Second reduction wheel of a steering servo. It turns together with a steel pinion, round a fixed pin, in grease. 20,000 a year. Heights are from the wheel's underside, in mm.

- Driving pinion: 10 teeth, module 0.3, 20°, shift +0.4, 6.3 away; full teeth up to 0.8 at the worst float. Ratio 32:10.
- Own pinion: its lower end is toothed, 11 teeth of module 0.3, shift +0.4, ground to 3.5 diameter over 1.5. That end's face lies at 0.85 and bears on a fixed boss. It is pressed in from above.
- The boss, 3.1 diameter, comes up from below to 0.75. Round it, a fixed plate lies at −0.2. Float 0.1 each way.
- Above 1.1, a neighbouring gear comes to 3.5 from the axis.
- Load: 22 N at the teeth, 0.10 N m, both ways; 910 rpm.

The boss has to rise into the wheel, while the pinion needs 1.5 mm of grip above it. That makes the wheel a hat: a toothed brim 1.0 mm thick and a crown 2.35 mm high.

The hollow is 3.5 mm wide and 0.85 mm deep, 0.2 mm clear all round the boss. The crown is 5.8 mm across, which leaves a 1.15 mm wall round the pinion's ground end and passes the neighbouring gear by 0.6 mm.

The tooth roots see up to 22/(0.8 × 0.3 × 0.3) = 306 MPa, with a form factor of 0.3. That is too near brass's yield for a load that reverses, so it is 16MnCr5: turned, hollowed, broached, hobbed and case-hardened. Ratio and centres give 32 teeth, shifted by −0.4 to suit the pinion.

The bore has the pinion's tooth form, 0.016 mm tight, and a countersunk mouth at the crown, where the pinion enters.

The part in CadQuery (millimetres):

```python
"""Second wheel."""

from math import acos, cos, degrees, pi, radians, sin, tan
import cadquery as cq


def polar(radius, angle):
    return radius * cos(radians(angle)), radius * sin(radians(angle))


class Gear:
    def __init__(self, module, teeth, shift, thinning, pressure_angle=20):
        self.module = module
        self.teeth = teeth
        self.shift = shift
        self.thinning = thinning  # its half of the mesh's backlash
        self.pressure_angle = pressure_angle

    @property
    def pitch_r(self):
        return self.module * self.teeth / 2

    @property
    def tip_r(self):
        return self.pitch_r + self.module * (1 + self.shift)

    @property
    def root_r(self):
        return self.pitch_r - self.module * (1.25 - self.shift)


SHIFT, FAST_THINNING, SLOW_THINNING = 0.4, 0.02, 0.01
WHEEL_2 = Gear(0.3, 32, -SHIFT, FAST_THINNING)
PINION_2 = Gear(0.3, 11, SHIFT, SLOW_THINNING)
WHEEL_2_B = 1.0
HAT_D, HAT_H, HAT_BORE, HAT_DEPTH = 5.8, 2.35, 3.5, 0.85
SPIGOT_2_D = 3.5
SPIGOT_CHAMFER, MOUTH_ANGLE = 0.15, 120  # lead-ins of the spigots and of the wheels' toothed bores
PRESS = 0.016  # interference of the spigots


def tooth_half_angle(gear, r, thinning=0.0):
    alpha = radians(gear.pressure_angle)
    beta = acos(min(gear.pitch_r * cos(alpha) / r, 1))
    thickness = gear.module * (pi / 2 + 2 * gear.shift * tan(alpha)) - gear.thinning - thinning
    return degrees(thickness / (2 * gear.pitch_r) + (tan(alpha) - alpha) - (tan(beta) - beta))


def teeth(gear, tip_r=None, under=0.0):
    """Involute teeth, the first on +X. tip_r: turned down to this; under: smaller all round by this."""
    root, tip = gear.root_r - under, (tip_r or gear.tip_r) - under
    foot = max(root, gear.pitch_r * cos(radians(gear.pressure_angle)))
    middle = (foot + tip) / 2
    foot_a, middle_a, tip_a = [tooth_half_angle(gear, r, 2 * under) for r in (foot, middle, tip)]
    pitch = 360 / gear.teeth

    outline = cq.Workplane("XY").moveTo(*polar(root, -foot_a))
    for k in range(gear.teeth):
        a = k * pitch
        if foot > root:
            outline = outline.lineTo(*polar(foot, a - foot_a))
        outline = (
            outline.threePointArc(polar(middle, a - middle_a), polar(tip, a - tip_a))
            .threePointArc(polar(tip, a), polar(tip, a + tip_a))
            .threePointArc(polar(middle, a + middle_a), polar(foot, a + foot_a))
        )
        if foot > root:
            outline = outline.lineTo(*polar(root, a + foot_a))
        outline = outline.threePointArc(polar(root, a + pitch / 2), polar(root, a + pitch - foot_a))
    return outline.close()


def wheel_bore(gear, spigot_d):
    return teeth(gear, spigot_d / 2, PRESS / 2)


def mouth_d(spigot_d):
    return spigot_d + 2 * SPIGOT_CHAMFER


def make_second_wheel():
    # hat-shaped, so that the fixed boss rises into it
    hat = cq.Workplane("XY").circle(HAT_D / 2).extrude(HAT_H).faces(">Z").edges().chamfer(0.2)
    return (
        teeth(WHEEL_2)
        .extrude(WHEEL_2_B)
        .union(hat)
        .cut(cq.Workplane("XY").circle(HAT_BORE / 2).extrude(HAT_DEPTH))
        .faces(">Z")
        .workplane(origin=(0, 0, HAT_H))
        .cskHole(2, mouth_d(SPIGOT_2_D), MOUTH_ANGLE)
        .cut(wheel_bore(PINION_2, SPIGOT_2_D).extrude(HAT_H))
    )


result = make_second_wheel()
```
